On a dancing toy the left arm swings 57 degrees about a fore-and-aft shoulder post, 6.4 mm thick; this is its front half, and the rear half brings a 2.3 mm screw at z −39. With the datum on the shoulder axis at the seam (x toward the body, y forward, z up along the hanging arm), a link with a 3.4 mm eye drives it at x 5.6, z 8.9, between y 4.7 and 6.7, with up to 34 N if the hand is held; a fixed cap of 12.6 mm radius, cut off flat against the torso 3.4 mm inboard of the axis, starts at y 4.7; and the torso is hollow inboard, with walls that come within 12.8 mm of the axis. A clear hand with a 24 mm flange, 22.4 mm neck and 2.4 x 2 mm key hangs from z −49.8, lit by a 3 mm LED based at z −47.2, whose two 0.9 mm wires come from the body. The arm may be forced to 63 degrees but no further. Build 200,000 a year.

Link, cap and post all crowd round the shoulder, so the arm's head is a flat drum of 12.5 mm radius that ends at y 4.4, 0.3 mm behind the cap. Its 6.7 mm bore runs on the post.

The link's pin is moulded on. It is about 3.2 mm thick at its root, and 34 N acting up to 2.2 mm out, where the drum's edge is rounded, gives 23 MPa, which ABS carries. A block on the drum's rim, reaching to 16 mm radius, meets the torso when the arm is forced up, so the stop spares the link. A notch in the rim passes the wires.

Below, the arm is a 1.6 mm shell that widens toward the wrist. A cross rib holds the LED's base from below and backs the hand's flange, and a pocket takes the key so that the hand cannot turn. Closing the two halves traps the hand without further parts; the LED is glued in.

The screw boss has a 0.8 mm spigot to line the halves up. Everything releases along y, so the moulding needs no slides.

CAD program (CadQuery, mm):

```python
"""Left arm front."""

import math
import cadquery as cq

WALL = 1.6
DRAFT = 0.0175  # 1 degree
PIN_DRAFT = 0.011  # 0.6 degrees, in holes for screws and axles
GATE_ROOM = 0.6  # for the stub of a gate
FAR = 45  # past any skin
SEAM = 0.1
PILOT_D = 1.8
BOSS_D, SPIGOT = 4.8, 0.8
RUN = 0.2
ARM_ANGLE = 29.5
CAP_R = 12.6
SHOULDER_POST_D = 6.4
ARM_HEAD_R, ARM_HEAD_Y = 12.5, 4.4
ARM_NOTCH_ANGLE, ARM_STOP_ANGLE, ARM_STOP_R, ARM_STOP_W = 108, 143, 16, 5.5  # on the rim of its head
ARM = ((9.6, -7), (8, -16), (9.6, -26), (13.4, -39), (14.6, -47), (13.6, -52.4))  # radius, z
DROP_ANGLES = (-48, 0, 48)
ELBOW_Z = -27
ARM_SCREW_Z = -39
LED_Z = -47.2
LENS_Z = -49.8
LENS_R = 11.2
CRANK = 5
LINK_PIN_D = 3.2
LINK_Y = 4.7
LINK_T = 2
ARM_LEVER = 10.5
ARM_LEVER_ANGLE = math.degrees(math.asin(CRANK / ARM_LEVER))


def polar(radius, angle):
    return radius * math.cos(math.radians(angle)), radius * math.sin(math.radians(angle))


def pin(x, z, y0, y1, d, draft=DRAFT):
    """A round along y that is d across at y0 and widens toward y1."""
    plane, length = cq.Plane((x, y0, z), (0.6, 0, 0.8), (0, y1 - y0, 0)), abs(y1 - y0)
    return cq.Solid.makeCone(d / 2, d / 2 + draft * length, length).moved(cq.Location(plane))


def bar(xs, zs, y0, y1, draft=DRAFT):
    """A block along y that spans xs and zs at y0 and widens toward y1."""
    (x0, x1), (z0, z1), grow = sorted(xs), sorted(zs), draft * (y1 - y0)
    if y1 < y0:
        x0, x1, z0, z1 = x0 + grow, x1 - grow, z0 + grow, z1 - grow
    return cq.Solid.makeWedge(
        x1 - x0, abs(y1 - y0), z1 - z0,
        -grow, -grow, x1 - x0 + grow, z1 - z0 + grow,
        cq.Vector(x0, min(y0, y1), z0),
    )


def pilot(x, z, mouth, floor):
    """A hole along y for a tapping screw, which has its size 3 under the mouth."""
    way = math.copysign(1, mouth - floor)
    return pin(x, z, floor, mouth + way, PILOT_D - 2 * PIN_DRAFT * (abs(mouth - floor) - 3), PIN_DRAFT)


def spindle(radius, half_length):
    """An ellipsoid about z."""
    return (
        cq.Workplane("XZ")
        .moveTo(0, -half_length)
        .ellipseArc(radius, half_length, -90, 90)
        .close()
        .revolve(360, (0, 0), (0, 1))
    )


def arm_form(depth):
    """Half of an arm as a solid, depth under its surface."""
    curve = [(r - depth, z) for r, z in ARM[:-1]]
    wrist = (ARM[-1][0] - depth, ARM[-1][1] + depth)
    end_z = wrist[1] - 1.6 + depth * 0.3
    head = (
        cq.Workplane(obj=pin(0, 0, ARM_HEAD_Y - depth, -2, 2 * (ARM_HEAD_R - depth) - 0.2))
        .faces(">Y")
        .edges()
        .fillet(1.9 - depth)
    )
    return (
        cq.Workplane("XZ")
        .moveTo(0, ARM[0][1])
        .lineTo(*curve[0])
        .spline([*curve[1:], wrist], includeCurrent=True)
        .lineTo(LENS_R - 3, end_z)
        .lineTo(0, end_z)
        .close()
        .revolve(360, (0, 0), (0, 1))
        .rotate((0, 0, 0), (0, 0, 1), -90)
        .cut(pin(0, 0, ARM_HEAD_Y - 0.1 - depth, 20, 2 * (CAP_R + 0.3 + depth)))  # clears the cap
        .union(head)
    )


def lens_key(grow=0.0, outward=0.0):
    """Clocks the lens, and takes its gate."""
    return cq.Solid.makeBox(
        2.4 + grow + outward, 2 + 2 * grow, 1.8 + grow,
        cq.Vector(LENS_R - 1.6 - grow, -1 - grow, LENS_Z),
    )


def wrist_way():
    return cq.Solid.makeCylinder(LENS_R + 0.1, 8, cq.Vector(0, 0, LENS_Z - 8.5))


def arm_half():
    hollow = (
        arm_form(WALL)
        .cut(pin(0, 0, 0, FAR, SHOULDER_POST_D + 3))  # hub
        .cut(bar((-20, 20), (LENS_Z + 0.25, LED_Z - 1), 0, FAR))  # the rib for lens and LED
        .cut(pin(0, ARM_SCREW_Z, 0, FAR, BOSS_D))
    )
    elbow_r = ARM[2][0] + 0.25
    arm = arm_form(0).cut(
        cq.Solid.makeTorus(elbow_r + 0.25, 0.5, cq.Vector(0, 0, ELBOW_Z))  # elbow line
    )
    for a in DROP_ANGLES:  # teardrops round the cuff
        arm = arm.union(
            spindle(3.75, 7)
            .rotate((0, 0, 0), (0, 1, 0), -3)
            .translate((11.5, 0, -46.2))
            .rotate((0, 0, 0), (0, 0, 1), 90 + a)
        )
    key = lens_key(SEAM, GATE_ROOM)
    return (
        arm.cut(bar((-99, 99), (-99, 240), 0, -2 * FAR, 0))
        .cut(hollow)
        .union(pin(0, ARM_SCREW_Z, -SPIGOT, 0, BOSS_D))
        .cut(pilot(0, ARM_SCREW_Z, -SPIGOT, -SPIGOT + 12))
        .cut(pin(0, ARM_SCREW_Z, -SPIGOT + 0.4, -SPIGOT - 0.1, PILOT_D - 0.1, 0.7))
        .cut(pin(0, 0, -1, 9, SHOULDER_POST_D + RUN + 0.1))
        .cut(wrist_way())
        .cut(cq.Solid.makeCylinder(1.53, 4, cq.Vector(0, 0, LENS_Z - 0.5)))  # 3 mm LED
        .cut(key)
        .cut(key.rotate(cq.Vector(0, 0, 0), cq.Vector(0, 0, 1), 180))
    )


def arm_lever(hand):
    """Where the link's pin stands on the arm."""
    x, z = polar(ARM_LEVER, 180 - ARM_LEVER_ANGLE - ARM_ANGLE)
    return hand * x, z


def on_rim(shape, hand, angle):
    """About the shoulder, with x at that angle up from the arm's outer side."""
    return shape.rotate(cq.Vector(0, 0, 0), cq.Vector(0, 1, 0), -(90 + hand * (angle - 90)))


def wire_way(hand):
    return on_rim(bar((9, 14), (-2.5, 2.5), 2, -1), hand, ARM_NOTCH_ANGLE)  # for the LED's wires


hand = -1

x, z = arm_lever(hand)
stop = bar((ARM_HEAD_R - 1.2, ARM_STOP_R), (-ARM_STOP_W / 2, ARM_STOP_W / 2), 2.5, 0)
result = (
    arm_half()
    .union(pin(x, z, LINK_Y + LINK_T + 1.3, ARM_HEAD_Y - 1.4, LINK_PIN_D - 0.15))
    .union(on_rim(stop, hand, ARM_STOP_ANGLE))  # meets the torso when the arm is forced up
    .cut(wire_way(hand))
)
```
